- Job: keep a robot's battery from sliding forward when the robot hits something, and tie the two frame rails beside it.
- Datum: the floor pan's top, and the battery's front face.
- Battery: 5.9 kg, 181 mm wide and 167 mm high, standing on the pan midway between the rails. A strap holds it down.
- Rails: aluminium box tube with 3.2 mm walls. Their inner faces are 367.2 mm apart, and they reach from the pan to 50.8 mm above it.
- Room: 80 mm ahead of the battery. Low down in it, a wheel axle's nut and bolt end stand 14 mm in from each rail, up to 18 mm above the pan.
- Load: 600 N forward, from a 10 g collision.
- Indoor use. One a year.

The stop has to span 367.2 mm and take 600 N over the battery's 181 mm width. I use 25.4 mm square 6061-T6 tube with 1.6 mm walls, sawn square to 367.2 mm and welded between the rails.

Taken as simply supported, it sees 600/8 x (2 x 367.2 - 181) = 41.5 Nm. With a section modulus of 1,137 mm³ that is 37 MPa, which 6061 carries even where welding has softened it.

Set flush with the rails' tops, the tube meets the battery between 25 and 51 mm above the pan, and passes 7 mm above the axle nuts. The strap deals with tipping. A flat bar on edge would also stop the battery, but would do less to keep the rails from twisting. The tube needs no holes, so one saw set-up makes it.

CAD program (build123d, mm):

```python
"""Battery stop.

The tube runs along x from one rail's inner face, with z up. Its axis, y = z = 0, lies 38.1 above the pan and 14 ahead of the battery's front face.
"""

from collections import namedtuple
from math import radians, tan
from build123d import *

TUBE = 25.4
WALL = 1.6
HALF = TUBE / 2
WIDTH = 660
OUTER_Y = WIDTH / 2 - HALF
INNER_Y = OUTER_Y - 121
BAY_Y = INNER_Y - HALF  # half width of the middle bay
Bar = namedtuple("Bar", "shape w h wall length holes mitres", defaults=((), (0, 0)))


def square_tube(length, holes=(), mitres=(0, 0)):
    return Bar("box", TUBE, TUBE, WALL, length, tuple(holes), mitres)


def mouth(bar, hole):
    """The plane in which a hole begins; its z points out of the bar."""
    corner = bar.shape in ("angle", "channel")
    ys = (0, bar.w) if bar.shape == "angle" else (-bar.w / 2, bar.w / 2)
    zs = (0, bar.h) if corner else (-bar.h / 2, bar.h / 2)
    way = 1 if hole.face[0] == "+" else -1
    if hole.face[1] == "Y":
        return Plane((hole.x, ys[way > 0], hole.aside), z_dir=(0, way, 0))
    return Plane((hole.x, hole.aside, zs[way > 0]), z_dir=(0, 0, way))


BATTERY_STOP = square_tube(2 * BAY_Y)
bar = BATTERY_STOP

w, h, wall, spare = bar.w, bar.h, bar.wall, 2 * bar.w
with BuildPart() as part:
    with BuildSketch(Plane.YZ.offset(-spare)):
        if bar.shape == "tube":
            Circle(w / 2)
            Circle(w / 2 - wall, mode=Mode.SUBTRACT)
        elif bar.shape == "angle":
            Polygon((0, 0), (w, 0), (w, wall), (wall, wall), (wall, h), (0, h), align=None)
        elif bar.shape == "channel":
            Rectangle(w, h, align=(Align.CENTER, Align.MIN))
            with Locations((0, wall)):
                Rectangle(w - 2 * wall, h, align=(Align.CENTER, Align.MIN), mode=Mode.SUBTRACT)
        else:
            Rectangle(w, h)
            if bar.shape == "box":
                Rectangle(w - 2 * wall, h - 2 * wall, mode=Mode.SUBTRACT)
    extrude(amount=bar.length + 2 * spare)
    for x, mitre, keep in zip((0, bar.length), bar.mitres, (Keep.TOP, Keep.BOTTOM)):
        split(bisect_by=Plane((x, 0, 0), z_dir=(1, -tan(radians(mitre)), 0)), keep=keep)
    for hole in bar.holes:
        with Locations(mouth(bar, hole)):
            Hole(hole.d / 2, hole.depth or w + h)

result = part.part
```
